Link between a side screw and the cross slide it moves. The screw turns in a fixed post; this part sits on the slide, holds the screw's head and lets it turn.

Datum: the slide's top face at its outer edge.

- Screw, of steel: axis 11.1 mm up and square to the edge. Head 11.5 mm in diameter and 3.8 mm thick, behind a neck 8 mm in diameter and 8 mm long.
- The head must push and pull the slide with at most 0.3 mm of lost motion. Drag is 250 N; allow 800 N.
- The screw is already in its post when this part is fitted, from above.
- Ledge: 14.3 mm deep from the edge to a wall. Nothing may stand out past the edge, where the post stops the slide.
- M6 threads in the ledge: 6.7 mm in, 11.1 mm either side of the screw.
- It must also serve on the slide's opposite edge.
- 60 a year, for clean-room use.

Fitting from above decides the shape: a T-slot, open at the bottom, that drops over the screw's head. An open slot also gives the cutter a way in.

The slot is 8.5 mm wide at the neck and 12 mm at the head, with a round top centred on the screw. The head's space is 4 mm long for a 3.8 mm head, so 0.2 mm is lost on reversing. A 4 mm web in front takes the pull and 6 mm of metal behind takes the push. In pull the head bears on about 32 mm² of web, or 800/32 = 25 MPa.

Since a steel head turns against these faces, the block is CuSn12 bronze, milled and tumbled. It is 14 mm deep to fit the 14.3 mm ledge, 36 mm long and 20.6 mm high. Two M6 screws pass straight through, with 1.8 mm of metal between their holes and the slot. Both halves are alike, so it works on either edge.

The part in build123d (millimetres):

```python
"""Drive block. y = 0 is the face toward the post; the T-slot drops over the side screw's head."""

from build123d import *

PLATE = 12.7  # thickness of the slide with its liners; SIDE_Z, the screw's axis, is measured from their underside
M5 = 5
M6 = 6
M8 = 8
M10 = 10
CLEAR = {M5: 5.5, M6: 6.6, M8: 9, M10: 10.5}
SLIDE_W = 206.4
LEDGE_Y = 96.5
PAIR_X = 11.1
POST_L = 36
SIDE_Z = 23.8
DRIVE_T, DRIVE_H, DRIVE_WEB, DRIVE_SLOT, DRIVE_HEAD, DRIVE_GAP = 14, 20.6, 4, 8.5, 12, 4

with BuildPart() as block:
    Box(POST_L, DRIVE_T, DRIVE_H, align=(Align.CENTER, Align.MAX, Align.MIN))
    for width, start, depth in ((DRIVE_SLOT, 0, DRIVE_WEB), (DRIVE_HEAD, DRIVE_WEB, DRIVE_GAP)):
        with BuildSketch(Plane.XZ.offset(start)):
            SlotCenterToCenter(2 * (SIDE_Z - PLATE), width, rotation=90)
        extrude(amount=depth, mode=Mode.SUBTRACT)
    with Locations(*[(x, LEDGE_Y - SLIDE_W / 2) for x in (-PAIR_X, PAIR_X)]):
        Hole(CLEAR[M6] / 2)

result = block.part
```
